Please cover the chain that links the lift's two lower shafts, so that a fitter beside the tower can't touch it from the side or from above. Datum: floor level, the middle of the tower's side, and its outer face (x = 0, outward positive).

The chain runs along y to ±1,349. It is 41 mm wide about x = 48, and its turnbuckle reaches z = 383. The shafts lie at y = ±1,254, z = 284. One ends at x = 145. The other, 60 mm thick, at y = +1,254, goes on outward to a gearmotor whose collar begins at x = 190. The posts' floor plates, 12 mm thick, reach x = 80 beyond y = ±1,300. A second plate on each post's foot, at z = 128 to 140, reaches x = 20 beyond y = ±1,360. Between the posts the tower's sill ends at z = 364, and the tower is open above it. The guard goes on from outside once the shafts are in, and must come off for chain work. No load but a knock. Thirty a year.

One folded section does most of the job: a wall, a top turned in over the chain, and a foot turned in for floor anchors. It comes in two parts, together 2,790 mm long, and ends 46 mm beyond the chain at each end. Each part is a piece of its own, and every lift needs both. The model below builds the two and ends in the long one; for the short one it ends in short_part.part instead. I use 3 mm S235, laser cut flat and folded twice; only the end plates and a strap are welded on.

The wall's outer face stands at x = 156, which leaves 8 mm to the short shaft's end. The top, at z = 401, clears the turnbuckle by about 16 mm. It stops 6 mm outside the tower's face, but 34 mm above the sill. The foot is 55 mm wide and stays 21 mm clear of the posts' floor plates. A 60 mm tongue of it runs on past each end plate, with an 11 mm hole, so that these anchors are reached from outside. A third hole, at y = 940, is reached before the long part goes on. The anchors are sleeves in the floor with M10 bolts, as studs would keep the guard from sliding out.

A 75 mm hole lets the guard slide over the 60 mm shaft from outside. To take it off in one piece, the gearmotor would have to come off first: 170 kg, with the lift's brake in it, each time the chain is tightened. That won't do for chain work. So the guard is parted at y = 900, short of the gearmotor, which begins at y = 984. A 6 mm strap, welded behind the short part's wall, is tapped for two M8 x 16 bolts from outside. With these and one anchor bolt out, the long part slides off alone and bares the turnbuckle. It weighs 34 kg, so two people lift it. The short part stays until the gearmotor is off, as does the sprocket behind it. The brake holds half of the lift through this chain, so the empty carriage must stand on its safety pins or floor buffers before any work on it.

Open ends would let a hand in to the chain, so each has a 3 mm end plate, cut out 5 mm clear of the posts' plates. The posts begin at y = ±1,380, with rounded corners. At 2,740 mm the end plates would stop short of them and leave a 16 mm slot; at 2,790 mm they stand beside the posts' faces and leave 6 mm. The chain is 43 mm behind, and ISO 13857 asks for 10 mm there.

Fingers would also reach the chain through the 34 mm slot above the sill. A lip on the guard's top would catch the chain as the guard slides off, so I ask the tower's designer for a 30 x 30 x 3 angle, 2,760 mm long, welded along the sill's top. Its upright stands at x = 0, which cuts the slot to 7.5 mm: 4.5 mm up and 6 mm across. The chain is 29 mm from it, and ISO 13857 asks for 20 mm behind such a slot. Without the angle the guard doesn't keep a fitter off the chain, and the lift mustn't run. The guard is painted.

The model, in build123d:

```python
"""Chain guard. x is outward from the wall's outer face (the brief's x = 156), y is up from the floor, and z runs along the brief's -y."""

from collections import namedtuple
from build123d import *

Z = Vector(0, 0, 1)
SIDES = (-1, 1)
LIFT_SHAFT_D = 60
Fold = namedtuple("Fold", "line t")
BEND_RADIUS = 1.25  # inside, in thicknesses
Thread = namedtuple("Thread", "pitch flats head nut clear")  # ISO 4017, ISO 4032, ISO 273
THREADS = {5: Thread(0.8, 8, 3.5, 4.7, 5.5), 6: Thread(1, 10, 4, 5.2, 6.6), 8: Thread(1.25, 13, 5.3, 6.8, 9), 10: Thread(1.5, 16, 6.4, 8.4, 11),
           12: Thread(1.75, 18, 7.5, 10.8, 13.5), 16: Thread(2, 24, 10, 14.8, 17.5), 20: Thread(2.5, 30, 12.5, 18, 22)}
CLEAR = {d: thread.clear for d, thread in THREADS.items()}
SHAFT_PASS = 15  # a shaft's hole in a wall is this much wider
Chain = namedtuple("Chain", "pitch roller inner wide high")  # ISO 606; wide is over the pins
CHAIN_20B = Chain(31.75, 19.05, 19.56, 41.3, 26.4)
LOW_TIE_Z = 284
TIMING_PITCHES = 79
LIFT_SHAFT_Y = TIMING_PITCHES * CHAIN_20B.pitch / 2
CHAIN_GUARD_L = 2790  # its ends stand beside the posts' faces
CHAIN_GUARD = Fold([(-150, 400), (-1.5, 400), (-1.5, 1.5), (-55, 1.5)], 3)
END_PLATE = [(-71, 3), (-7, 3), (-3, 7), (-3, 394.5), (-7, 398.5), (-150, 398.5),
             (-150, 145), (-131, 145), (-131, 123), (-150, 123), (-150, 17), (-71, 17)]  # 5 clear of the posts' plates
TONGUE, TONGUE_L = [(-55, 0), (-7, 0), (-7, 3), (-55, 3)], 60  # the foot runs on past the end plate, to its anchor
PARTING_Z, PARTING_GAP = -900, 2  # short of the gearmotor
STRAP, STRAP_W, STRAP_BOLTS = [(-9, 50), (-3, 50), (-3, 350), (-9, 350)], 80, (100, 300)  # the bolts' heights


def folded(fold, start, end=None):
    """Sheet folded to one section, along z."""
    start, end = (-start / 2, start / 2) if end is None else (start, end)
    points = [Vector(p) for p in fold.line]
    ways = [(b - a).normalized() for a, b in zip(points, points[1:])]
    turns = list(zip([ways[0], *ways], [*ways, ways[-1]]))
    faces = {s: [p + Z.cross(a + b) * (s * fold.t / 2 / (1 + a.dot(b))) for p, (a, b) in zip(points, turns)] for s in SIDES}
    with BuildSketch(Plane.XY.offset(start)) as sketch:
        Polygon(*faces[-1], *faces[1][::-1], align=None)
        for s in SIDES:
            for corner, (a, b) in list(zip(faces[s], turns))[1:-1]:
                fillet(sketch.vertices().sort_by_distance(corner)[0], fold.t * (BEND_RADIUS + (s * a.cross(b).Z < 0)))
    extrude(sketch.sketch, end - start, dir=Z)


def rounds(d, start, end, points=((0, 0),), plane=Plane.XY, mode=Mode.ADD):
    with BuildSketch(plane.offset(start)) as sketch:
        with Locations(*points):
            Circle(d / 2)
    extrude(sketch.sketch, end - start, mode=mode)


def web_holes(d, points):
    """Holes along y at (z, x), up to 200 above the floor; here through the foot."""
    rounds(d, -200, 200, points, Plane.ZX, Mode.SUBTRACT)


def flange_holes(d, gauge, stations, side):
    """Holes along x at y = gauge and z = each station, on the +x side, the -x side or both (0); here through the wall or the strap."""
    rounds(d, 0 if side > 0 else -1000, 0 if side < 0 else 1000, [(gauge, s) for s in stations], Plane.YZ, Mode.SUBTRACT)


def sheet(outline, start, end):
    """Flat stock through corners (x, y), from z = start to end."""
    with BuildSketch(Plane.XY.offset(start)) as sketch:
        Polygon(*outline, align=None)
    extrude(sketch.sketch, end - start, dir=Z)


def guard_part(side, cut):
    """The guard from its closed end, on the +z or -z side, to the parting at z = cut."""
    tip = side * CHAIN_GUARD_L / 2
    folded(CHAIN_GUARD, *sorted((tip, cut)))
    sheet(END_PLATE, *sorted((tip, tip - side * CHAIN_GUARD.t)))
    sheet(TONGUE, *sorted((tip, tip + side * TONGUE_L)))
    web_holes(CLEAR[10], [(tip + side * TONGUE_L / 2, -30)])


with BuildPart() as short_part:  # stays on the shaft, with the strap welded behind its wall
    guard_part(-1, PARTING_Z - PARTING_GAP / 2)
    sheet(STRAP, PARTING_Z - STRAP_W / 2, PARTING_Z + STRAP_W / 2)
    web_holes(CLEAR[10], [(PARTING_Z - 40, -30)])
    flange_holes(LIFT_SHAFT_D + SHAFT_PASS, LOW_TIE_Z, [-LIFT_SHAFT_Y], 0)
    for height in STRAP_BOLTS:
        flange_holes(8, height, [PARTING_Z + STRAP_W / 4], 0)  # tapped M8

with BuildPart() as long_part:  # comes off alone for chain work
    guard_part(1, PARTING_Z + PARTING_GAP / 2)
    for height in STRAP_BOLTS:
        flange_holes(CLEAR[8], height, [PARTING_Z + STRAP_W / 4], 0)

result = long_part.part  # the short part is a piece of its own: short_part.part
```
